The hub of a six-armed drone needs an upper member that ties its six arm clamps together. 1,000 a year. Datum: hub centre, with arms at 0, 60 ... 300°.

- Each clamp has a flat top, 53 mm wide, from 78 to 132 mm out. It offers M4 threads at 98 and 112 mm, 22.5 mm either side of the arm's line.
- Stay clear of, and give a key access to, M4 cap screws (7 mm heads) at 87 and 123 mm, ±22.5, and M3 button heads (5.7 mm) at 84.5 and 105 mm on the line.
- A 12-sided deck, 136 mm over its corners (one at 0°), sits at the same level and is fitted from above.
- Three electronic units, up to 42 × 32 mm, are stuck on 94 mm out at 90, 150 and 330°.
- Room, one quarter: (44, 174), (47, 138), (119, 96), (142, 45). Pillars of 7 mm stand at (±110, ±91) and (0, ±153). Round each arm a rubber seal reaches in to 140 mm from the centre, at this member's level.
- At full thrust every clamp pushes inward with 1.5 kN.

Everything lies in one plane, so this is a flat ring, laser-cut from 3 mm 7075-T6 and anodised. It needs no bends and no tooling.

It measures 278 × 270 mm, with notches round four of the pillars, and stops short of the other two. The 12-sided window is 138 mm over its corners before rounding, which leaves about 1 mm round the deck.

Each arm has ten holes: four of 4.5 mm for the M4 screws, four of 8 mm that pass the 7 mm heads, and two of 6.5 mm round the M3 heads. The clamping screws can therefore be slackened with the plate in place.

Six equal inward pushes put 1.5 kN of compression round the ring. The weakest section runs along a row of four holes, where 47 mm of metal is left: 1,500 / (47 × 3) = 11 MPa. Strength has ample reserve for a hard landing.

The part in CadQuery (millimetres):

```python
"""Upper plate."""

import math
import cadquery as cq

ARMS = range(6)  # at 0, 60 ... 300 degrees, anticlockwise from +x
TUBE_START = 86  # inner end of an arm, from the centre
PLATE_T = 3
PLATE_CORNERS = [(38, 135), (92, 103), (100, 82), (123, 81), (139, 44)]
DECK_R = 68
ROOT_SCREWS = [(x, y) for x in (87, 123) for y in (-22.5, 22.5)]
LIMIT_R, RETAIN_R = TUBE_START - 1.5, 105
UPPER_SCREWS = [(x + (11 if x < RETAIN_R else -11), y) for x, y in ROOT_SCREWS]


def polar(radius, degrees):
    return radius * math.cos(math.radians(degrees)), radius * math.sin(math.radians(degrees))


def quartered(corners):
    """A whole outline, clockwise, from the corners of its first quarter."""
    half = [*corners, *((x, -y) for x, y in corners[::-1])]
    return [*half, *((-x, -y) for x, y in half)]


def on_arms(points):
    return [polar(math.hypot(x, y), 60 * k + math.degrees(math.atan2(y, x))) for k in ARMS for x, y in points]


corners = quartered(PLATE_CORNERS)
radius = 5
holes = {4.5: on_arms(UPPER_SCREWS), 8: on_arms(ROOT_SCREWS), 6.5: on_arms([(LIMIT_R, 0), (RETAIN_R, 0)])}
thickness = PLATE_T

window = cq.Workplane("XY").polygon(12, 2 * (DECK_R + 1)).extrude(thickness).edges("|Z").fillet(10)

part = cq.Workplane("XY").polyline(corners).close().extrude(thickness).edges("|Z").fillet(radius).cut(window)
for d, centres in holes.items():
    part = part.faces(">Z").workplane(origin=(0, 0, 0)).pushPoints(centres).hole(d)

result = part
```
